Design one blade of a two-blade folding propeller for an inspection drone. Seen from above, it turns clockwise.

- Rotor: 280 mm across, 11 N of thrust at 7,000 rpm, with a pitch of about 6 inches over the outer half.
- Pivot: an upright pin, 3.94 mm across, 6.3 mm from the shaft. There are 2.6 mm of height for the blade's root, under a spring washer 7 mm across.
- Beside the pin stands a post whose face is 4.4 mm from the pin's axis and 10.4 mm wide. The blade must turn freely past it, and fold 94 degrees to either side.
- Blades are matched by mass, so they must repeat closely.
- Drizzle, dust, and now and then a twig.
- 4,000 a year.

A twisted aerofoil that must repeat in mass is a job for injection moulding. PA6-GF30 is stiff enough and survives a twig. The tool parts along the camber line, and the gate is at the root.

The chord grows to 24.4 mm at 40 mm from the pivot and narrows to 15.8 mm at 120 mm. The blade's angle falls from about 19 to 11 degrees between them. At 92 mm the slope of 5.3 in 21 gives 2π x 98 x 0.252 = 155 mm of pitch, or 6.1 inches.

A blade weighs about 5 g, with its centre some 67 mm from the shaft. At 733 rad/s it pulls with 0.005 x 0.067 x 733² = 180 N. The eye is 8 mm across with a 4.15 mm bore and 2.6 mm thick, so 10 mm² carry this at 18 MPa. Its 4 mm radius clears the post by 0.4 mm.

The trailing edge closes to 0.3 mm.

The model, in build123d:

```python
"""Clockwise blade."""

import functools
import math
from collections import namedtuple
from build123d import *

Disc = namedtuple("Disc", "d u v", defaults=(0, 0))
EYE_D = 8
EYE_BORE = 4.15
EYE_T = 2.6
SHANK_X = 6.5
BLADE = [(9, 4.3, -5.6, 0.1, 0.5, 0.1, 2.2), (15, 5.4, -10, 0.7, 3.2, 0.6, 2.1), (21, 6.6, -14, 1.3, 5.8, 1.2, 2), (28, 7, -16.6, 1.6, 7.6, 1.6, 1.9), (40, 7, -17.4, 1.7, 8.2, 1.8, 1.8),
         (56, 6.8, -17, 1.7, 7.7, 1.7, 1.7), (74, 6.4, -16.2, 1.7, 6.6, 1.5, 1.6), (92, 6, -15, 1.7, 5.3, 1.3, 1.5), (108, 5.4, -13.4, 1.7, 4.1, 1, 1.4), (120, 4.8, -11, 1.7, 3, 0.8, 1.3),
         (128, 4.2, -7.6, 1.7, 2, 0.5, 1.2), (133.7, 3.4, -2, 1.7, 0.8, 0.2, 1)]
BLADE_EDGE, BLADE_RUN = (0.85, 0.3), (0.5, 1.6)
ADD = Mode.ADD
CUT = Mode.SUBTRACT
PLAN = Plane.XY


def sin(degrees):
    return math.sin(math.radians(degrees))


def tan(degrees):
    return math.tan(math.radians(degrees))


def flipped(corners):
    return [(u, -v, *r) for u, v, *r in reversed(corners)]


def both(half):
    """An outline from its half on one side of the first axis."""
    return half + flipped([c for c in half if c[1]])


def sketch(plane, level, outline, inset=0):
    """A face on the plane: a Disc, or corners (u, v, radius), drawn in by inset."""
    if isinstance(outline, Disc):
        return Face(Wire.make_circle(outline.d / 2 - inset, Plane(plane.from_local_coords((outline.u, outline.v, level)), plane.x_dir, plane.z_dir)))
    points = [Vector(c[0], c[1], level) for c in outline]
    sense = math.copysign(1, sum(a.cross(b).Z for a, b in zip(points, points[1:] + points[:1])))
    bends = []
    for k, corner in enumerate(outline):
        come, go = (points[k] - points[k - 1]).normalized(), (points[(k + 1) % len(points)] - points[k]).normalized()
        turn, slant = math.copysign(1, come.cross(go).Z), 1 + come.dot(go)
        inward = Vector(0, 0, 1).cross(come + go) / slant
        tip = points[k] + inward * (sense * inset)
        r = max(corner[2] - inset * turn * sense, 0.1) if len(corner) > 2 and corner[2] else 0
        run = r * abs(come.cross(go).Z) / slant
        bends.append([plane.from_local_coords(p) for p in (tip - come * run, tip + (inward - inward.normalized()) * (turn * r), tip + go * run)])
    edges = []
    for (a, middle, b), following in zip(bends, bends[1:] + bends[:1]):
        edges += [Edge.make_three_point_arc(a, middle, b)] if (b - a).length > 1e-5 else []
        edges += [Edge.make_line(b, following[0])] if (following[0] - b).length > 1e-5 else []
    return Face(Wire(edges))


def pad(plane, start, end, *outlines, draft=0, inset=0, mode=ADD):
    """Extrudes the outlines from one level to another; with draft they narrow on the way."""
    if not draft:
        return extrude([sketch(plane, start, o, inset) for o in outlines], amount=abs(end - start), dir=plane.z_dir * math.copysign(1, end - start), mode=mode)
    narrow = inset + abs(end - start) * tan(draft)
    return add([Solid.make_loft([sketch(plane, start, o, inset).outer_wire(), sketch(plane, end, o, narrow).outer_wire()], ruled=True) for o in outlines], mode=mode)


def pocket(plane, start, end, *outlines, draft=0, inset=0):
    return pad(plane, start, end, *outlines, draft=draft, inset=inset, mode=CUT)


def camber_point(station, t, lift=0):
    """The point t of the way from the leading edge, on the camber line (lift 0), the back (1) or the face (-1)."""
    x, lead, trail, rise, drop, camber, thick = station
    chord, (least, edge) = lead - trail, BLADE_EDGE
    nose, tail = (max(1 - part * chord / run, 0)**2 for part, run in zip((t, 1 - t), BLADE_RUN))
    fullness = lift and lift * ((least + (thick - least) * sin(180 * t**0.6)) * math.sqrt(1 - nose) - (least - edge) * tail)
    return Vector(x, lead + (trail - lead) * t, rise - drop * t + 4 * camber * t * (1 - t) + fullness / 2)


CHORD_STEPS = [sin(90 * k / 16)**2 for k in range(17)]
BLADE_ROOT = (SHANK_X - 1, EYE_D / 2 - 0.3, -EYE_D / 2 + 0.3, 0, 0, 0, EYE_T - 0.3)


def aerofoil(station):
    """One curve from the trailing edge along the face, round the nose and along the back."""
    back, face = ([camber_point(station, t, lift) for t in CHORD_STEPS] for lift in (1, -1))
    skin = face[:0:-1] + back
    return Face(Wire([Edge.make_spline(skin, parameters=list(range(len(skin)))), Edge.make_line(back[-1], face[-1])]))


@functools.cache
def make_anticlockwise_blade():
    with BuildPart() as blade:
        loft([aerofoil(station) for station in (BLADE_ROOT, *BLADE)])
        pad(PLAN, -EYE_T / 2, EYE_T / 2, both([(-EYE_D / 2, EYE_D / 2, EYE_D / 2), (SHANK_X, EYE_D / 2), (SHANK_X + 5, 2.2, 2)]))
        pocket(PLAN, -EYE_T / 2, EYE_T / 2, Disc(EYE_BORE))
    return blade.part


left = make_anticlockwise_blade()

with BuildPart() as right:
    add(left)
    mirror(about=Plane.XZ, mode=Mode.REPLACE)

result = right.part
```
